Mounted on the side of a torch lifter, this part carries the gas block and keeps sparks off its valve from the front.

Datum: x = 0 at the lifter's side, y = 0 at the front of its back plate with the front toward -y, z = 0 at its foot; mm.

- Lifter threads: M4 at (y, z) = (5, 40), (5, 95) and (-70, 14). An M6 screw for a parked torch's clamp also enters at (-30, 14).
- Gas block: x 9.5 to 31.5, y -184 to -70, z 46 to 110. M4 threads in its top at x 25.5, y -114.5 and -178.
- Three fittings with 17 mm hexagons seat on the block's top at x 20.5, y -99, -130 and -161.
- Valve body: x 31.5 to 57.5, y -179 to -143, z 46 to 89.
- The valve's plastic coil: x 41.5 to 91.5, y -176 to -146, z 113 to 152.
- Block, valve and fittings weigh about 2 kg.
- The parked torch needs x above 50 near y -30.
- Hot spatter. 800 a year.

Spatter would burn paint, so I use bare, bright 304 sheet, 2 mm thick, laser cut and folded.

A wall lies on the lifter's side and runs forward to y -209. The gas block hangs well ahead of the lifter's screws, and a flat wall alone would flex under its 2 kg. Its top is therefore folded out into a shelf. The shelf stiffens the wall, and the block is screwed up against its underside. It ends at x 40.5, clear of the parked torch.

Three 21 holes in the shelf let the fittings' hexagons, 19.6 over their corners, pass through. They seal on the block itself, not on the sheet.

At the front the sheet folds again into a wing in front of block and valve, 23 ahead of the block. A wing that ended at z 108, below the shelf's fold, would cover the valve body but not the coil, which stands from 113 to 152 and would be open to sparks from the front. From x 37.5 to 95.5 the wing therefore rises to z 155, 3 above the coil and 4 past it on either side. It passes 6 in front of the shelf's edge, so the two folds don't meet. Its outer edge slopes out and down from there.

The parked torch's screw passes through a 6.6 hole in the wall.

CAD program (OpenSCAD, mm):

```openscad
// Valve shield. A wall on the lifter's side, a wing in front of the valve, and a shelf that stiffens the wall and from which the gas block hangs.
//
// Here x = 0 is the lifter's middle, so the brief's x = 0 lies at x = 29.5; y and z are the brief's.

$fn = 96;
eps = 0.1;

CLEARANCE_4 = 4.5;
CLEARANCE_6 = 6.6;
SHEET = 1.5;
LIFTER_HALF = 28;
LIFTER_BASE_T = 10;
SHIELD_X = LIFTER_HALF + SHEET;
SHIELD_T = 2;
SHIELD_FRONT = -209;
SHIELD_Z = [-9, 112];
SHIELD_SHELF = [70, LIFTER_BASE_T, -201];
SHIELD_WING = [[67, 108], [67, 155], [125, 155], [146, 38], [146, 4], [122, -9]];  // rises in front of the valve's coil
SHIELD_SCREWS = [[5, 40], [5, 95], [-70, 14]];
PARK_AT = [-30, 14];
GAS_X = 50;
GAS_OUTLETS = [-99, -130, -161];
GAS_OUTLET_D = 21;
GAS_SCREWS = [[5, -114.5], [5, -178]];

low = SHIELD_Z[0];
high = SHIELD_Z[1];
reach = SHIELD_SHELF[0];
rear = SHIELD_SHELF[1];
front = SHIELD_SHELF[2];
outer = 2 * SHIELD_T;
top = SHIELD_WING[1][1];
tip = SHIELD_WING[3][0];

// A rectangle from the origin, rounded at the origin only.
module rounded_corner(size, r) {
    hull() {
        translate([r, r]) circle(r);
        polygon([[size.x, 0], size, [0, size.y]]);
    }
}

// The section of a folded strip: its outer corner at the origin, its legs along +x and +y.
module folded(legs, radius, thickness) {
    difference() {
        rounded_corner(legs, radius);
        translate([thickness, thickness]) rounded_corner(legs, radius - thickness);
    }
}

// Extrudes a side view (x, z) from y = near to y = far.
module across(near, far) {
    translate([0, far, 0]) rotate([90, 0, 0]) linear_extrude(far - near) children();
}

// A hole through the wall, at [y, z].
module wall_hole(p, d) {
    translate([SHIELD_X - eps, p[0], p[1]]) rotate([0, 90, 0]) cylinder(d = d, h = SHIELD_T + 2 * eps);
}

// A hole through the shelf, at [x, y].
module shelf_hole(p, d) {
    translate([p[0], p[1], high - SHIELD_T - eps]) cylinder(d = d, h = SHIELD_T + 2 * eps);
}

module wall_and_wing() {
    intersection() {
        translate([SHIELD_X, SHIELD_FRONT, low])
            linear_extrude(top - low)
                folded([tip - SHIELD_X, LIFTER_BASE_T - SHIELD_FRONT], outer, SHIELD_T);
        across(SHIELD_FRONT - 1, LIFTER_BASE_T + 1)
            polygon(concat([[SHIELD_X - 1, high - outer]], SHIELD_WING, [[SHIELD_X - 1, low]]));
    }
}

module shelf() {
    across(front, rear)
        translate([SHIELD_X, high])
            mirror([0, 1])
                folded([reach - SHIELD_X, 2 * outer], outer, SHIELD_T);
}

difference() {
    union() {
        wall_and_wing();
        shelf();
    }
    for (p = SHIELD_SCREWS) wall_hole(p, CLEARANCE_4);
    wall_hole(PARK_AT, CLEARANCE_6);
    for (p = GAS_SCREWS) shelf_hole([GAS_X + p[0], p[1]], CLEARANCE_4);
    for (y = GAS_OUTLETS) shelf_hole([GAS_X, y], GAS_OUTLET_D);
}
```
